Please design the driven wheel of the first reduction in our rotor gearbox. It takes power from the motor's pinion and passes it to an intermediate shaft.

The pinion has 22 teeth, module 1.5, 20° pressure angle, and a face 17 mm wide. It turns at 8,200 rpm, 55.5 mm from the shaft's axis; the shaft must turn at about 3,470 rpm. The shaft's seat is 15.01 mm in diameter and 16 mm long between a shoulder and a shim. Its key is 5 mm wide, 14 mm long and stands 2 mm proud.

The case wall is 42.5 mm from the shaft's axis. Another gear turns 3 mm below the shoulder's plane, and the roof is 1.5 mm above the shim's lower face.

Peak torque on the shaft is 29 N m. The wheel runs in oil. We cannot grind teeth. Keep it light, because it flies.

The speeds and the 55.5 mm centre distance give 52 teeth at module 1.5. The tip diameter is 81 mm, 2 mm clear of the case wall.

At 29 N m the teeth carry 29 / 0.039 = 744 N. That is modest for a 16 mm face, but the pitch line runs at 14 m/s, so I want hard flanks. The blank is turned from 16MnCr5, its teeth are hobbed, and it is then case-hardened. Teeth stay as hobbed, thinned by 0.1 mm for backlash; only the bore is ground, to 15.02 mm, so that the wheel slides onto its seat.

A broached keyway 2.3 mm deep clears the top of the key. Between a 26 mm hub and a rim bored to 66 mm, I leave a 3 mm web at the lower face with six 16 mm holes, which saves weight. The rim keeps about 4 mm under the tooth roots, and the hub keeps the full 16 mm on the shaft.

The model, in CadQuery:

```python
"""Lay wheel, with the shaft's axis on z. Its lower face lies on the shaft's shoulder at z = -24, its upper face under the shim at z = -8."""

import math
import cadquery as cq

LEAD_IN = 0.5
MODULE, BACKLASH = 1.5, 0.1
WHEEL_TEETH = 52
PRESS = 0.01
WHEEL_WEB = (6, 23, 16)
WEB_T = 3
WHEEL_RECESS = (26, 66)
WHEEL_Z = (-24, -8)
LAY_KEY = (5, 14, 3, 2.3, -16)
LAY_D = 15


def gear(teeth, z0, z1):
    """Involute teeth at 20 degrees, the first on +x."""
    pitch = MODULE * teeth / 2
    base, tip, root = pitch * math.cos(math.radians(20)), pitch + MODULE, pitch - 1.25 * MODULE
    middle = (root + tip) / 2

    def involute(r):
        a = math.acos(base / r)
        return math.tan(a) - a

    def at(r, side, k):
        half = (math.pi * MODULE / 2 - BACKLASH) / (2 * pitch) + involute(pitch) - involute(r)
        a = 2 * math.pi * k / teeth + side * half
        return r * math.cos(a), r * math.sin(a)

    outline = cq.Workplane("XY", origin=(0, 0, z0)).moveTo(*at(root, -1, 0))
    for k in range(teeth):
        outline = (
            outline.threePointArc(at(middle, -1, k), at(tip, -1, k))
            .lineTo(*at(tip, 1, k))
            .threePointArc(at(middle, 1, k), at(root, 1, k))
            .lineTo(*at(root, -1, k + 1))
        )
    return outline.close().extrude(z1 - z0)


def tip_d(teeth):
    return MODULE * (teeth + 2)


z0, z1 = WHEEL_Z
tip_r = tip_d(WHEEL_TEETH) / 2
bore_r = LAY_D / 2 + PRESS

# The turned blank; its outer lead-ins run on 1 mm past the tips of the teeth
blank = (
    cq.Workplane("XZ")
    .polyline([
        (tip_r - LEAD_IN, z0),
        (tip_r + 1, z0 + LEAD_IN + 1),
        (tip_r + 1, z1 - LEAD_IN - 1),
        (tip_r - LEAD_IN, z1),
        (bore_r + LEAD_IN, z1),
        (bore_r, z1 - LEAD_IN),
        (bore_r, z0 + LEAD_IN),
        (bore_r + LEAD_IN, z0),
    ])
    .close()
    .revolve(360, (0, 0), (0, 1))
)
wheel = gear(WHEEL_TEETH, z0, z1).intersect(blank)

# The key's way through the hub, on +x
keyway = cq.Workplane("XY", origin=(0, 0, z0)).box(
    LAY_D / 2 + LAY_KEY[3], LAY_KEY[0], z1 - z0, centered=(False, True, False)
)
wheel = wheel.cut(keyway)

# A thin web with holes
recess = (
    cq.Workplane("XY", origin=(0, 0, z0 + WEB_T))
    .circle(WHEEL_RECESS[1] / 2)
    .circle(WHEEL_RECESS[0] / 2)
    .extrude(z1 - z0 - WEB_T)
)
count, radius, hole_d = WHEEL_WEB
holes = (
    cq.Workplane("XY", origin=(0, 0, z0))
    .polarArray(radius, 0, 360, count)
    .circle(hole_d / 2)
    .extrude(WEB_T)
)
wheel = wheel.cut(recess).cut(holes)

result = wheel
```
